An air cylinder's barrel needs its blind end closed against 10 bar, with a 3.5 kN blow from the piston's buffer on the inside. Depths are from the barrel's rear face. The seat is 33 mm across, with a 30° cone from 33.7 mm at 1.2 mm as a stop; an air port through its wall spans 3.6 to 13.4 mm. Sealing is by a 31 x 1.2 O-ring. A 1.5 mm square lock wire at 7.5 mm, 33 mm in mean diameter, is hooked in through the port and wound in by turning the cover, which is fitted first, while the barrel's front is still open. The buffer, 16.5 to 20.8 mm across, lands at 10.5 mm. Inside it, a nut 15 mm over corners reaches to 7 mm and the rod's end to 6 mm, and both come 1 mm closer in a blow. Outside, a mounting plate brings a 14 mm spigot, 2 mm high. Yearly need: 3,000.

The nut and the spigot compete for the same middle. A 16 mm pocket, 6.2 mm deep, clears the nut's corners and leaves 1.7 mm beyond the rod's end, more than the blow uses. From outside, a 14 mm recess 2.5 mm deep takes the spigot. The web between them is 1.5 mm thick; as a clamped disc at 10 bar it sees 0.75 x 1 x (8 / 1.5)² = 21 MPa, easy for 6061-T6.

It is turned from bar in two set-ups. The 32.96 mm pilot ends at 10.5 mm, where its flat face meets the buffer and part of the port stays open. The O-ring groove is at 1.8 to 3.3 mm, clear of the port. Since the cover is turned through the open bore, the two 3 mm spanner holes are in the inner face, at 25 mm pitch, just outside the buffer's contact. The outer face sits 0.3 mm below the barrel's, so the plate bears on the barrel.

The part in build123d (millimetres):

```python
"""Rear cover. It goes in first, and is turned through the open bore by pin holes in its inner face"""

from math import radians, tan
from build123d import *

EDGE_BREAK = 0.2
LEAD_ANGLE = 30  # lead-ins that a seal passes
MOUTH_D = 35.6
MOUTH_DEPTH = 1.2
SEAT_LEAD_D = 33.7  # the cone that leads the O-ring in and stops the cover's rim
SEAT_D = 33  # the barrel's seat
RING_WIRE = 1.5
RING_AT = 7.5
RING_PLAY = 0.1
HOOK_HOLE_D = 3
HOOK_HOLE_DEPTH = 4.5
PIN_HOLE_D = 3  # two for the pin spanner that turns the cover
PIN_HOLE_DEPTH = 3
PIN_HOLE_PITCH = 25
ORING_SQUEEZE = 0.2
COVER_ORING_CORD = 1.2
COVER_ORING_GROOVE_WIDTH = 1.5
COVER_FACE_AT = 0.3
COVER_FACE_D = 29.5
COVER_RIM_D = 33.4
COVER_D = SEAT_D - 0.04  # the pilot
COVER_ORING_AT = 1.8  # outboard of the port, so that it passes neither port nor groove
COVER_LENGTH = 10.5  # the port opens past the pilot's end
COVER_LEAD = 0.5
RECESS_D = 14  # centring recess
RECESS_DEPTH = 2.5
NUT_POCKET_D = 16
NUT_POCKET_DEPTH = 6.2
LEAD_SLOPE = tan(radians(LEAD_ANGLE))
SEAT_AT = MOUTH_DEPTH + (SEAT_LEAD_D - SEAT_D) / 2 / LEAD_SLOPE
RING_GROOVE_WIDTH = RING_WIRE + RING_PLAY
RING_GROOVE_AT = RING_AT - RING_GROOVE_WIDTH / 2
COVER_RING_ROOT = SEAT_D - RING_WIRE
COVER_RIM_AT = SEAT_AT - (COVER_RIM_D - SEAT_D) / 2 / LEAD_SLOPE
COVER_PILOT_AT = SEAT_AT + (SEAT_D - COVER_D) / 2 / LEAD_SLOPE
COVER_ORING_ROOT = SEAT_D - 2 * COVER_ORING_CORD * (1 - ORING_SQUEEZE)


def turned(points, mode=Mode.ADD):
    """Revolves the outline of (diameter, z) points about Z, in the part being built."""
    with BuildSketch(Plane.XZ) as outline:
        Polygon([(d / 2, z) for d, z in points], align=None)
    return revolve(outline.sketch, Axis.Z, mode=mode)


def groove(inner_d, outer_d, at, width):
    """Cuts a square groove about Z, in the part being built."""
    turned([(inner_d, at), (outer_d, at), (outer_d, at + width), (inner_d, at + width)], Mode.SUBTRACT)


def rim(part, d, z):
    """The circular edges of that diameter at that height."""
    circles = part.edges().filter_by(GeomType.CIRCLE)
    return [e for e in circles if abs(2 * e.radius - d) < 1e-3 and abs(e.arc_center.Z - z) < 1e-3]


def cover_blank(pin_holes_at):
    """The cover before its recess and nut pocket are cut. z = 0 is the barrel's end face, z runs inward, and the wire's hook goes in on +X."""
    with BuildPart() as cover:
        turned([(0, COVER_FACE_AT), (COVER_FACE_D, COVER_FACE_AT), (COVER_RIM_D, MOUTH_DEPTH), (COVER_RIM_D, COVER_RIM_AT),
                (COVER_D, COVER_PILOT_AT), (COVER_D, COVER_LENGTH), (0, COVER_LENGTH)])
        chamfer(rim(cover, COVER_D, COVER_LENGTH), COVER_LEAD)
        groove(COVER_ORING_ROOT, MOUTH_D, COVER_ORING_AT, COVER_ORING_GROOVE_WIDTH)
        groove(COVER_RING_ROOT, MOUTH_D, RING_GROOVE_AT, RING_GROOVE_WIDTH)
        with Locations(Plane((COVER_D / 2, 0, RING_AT), z_dir=(1, 0, 0))):
            Hole(HOOK_HOLE_D / 2, HOOK_HOLE_DEPTH)
        with Locations((0, 0, pin_holes_at)), GridLocations(0, PIN_HOLE_PITCH, 1, 2):
            Hole(PIN_HOLE_D / 2, PIN_HOLE_DEPTH)
    return cover.part


blank = cover_blank(COVER_LENGTH)
with BuildPart() as cover:
    add(blank)
    with Locations((0, 0, COVER_FACE_AT)):
        Hole(RECESS_D / 2, RECESS_DEPTH)
    with Locations((0, 0, COVER_LENGTH)):
        Hole(NUT_POCKET_D / 2, NUT_POCKET_DEPTH)
    chamfer(rim(cover, RECESS_D, COVER_FACE_AT) + rim(cover, NUT_POCKET_D, COVER_LENGTH), EDGE_BREAK)

result = cover.part
```
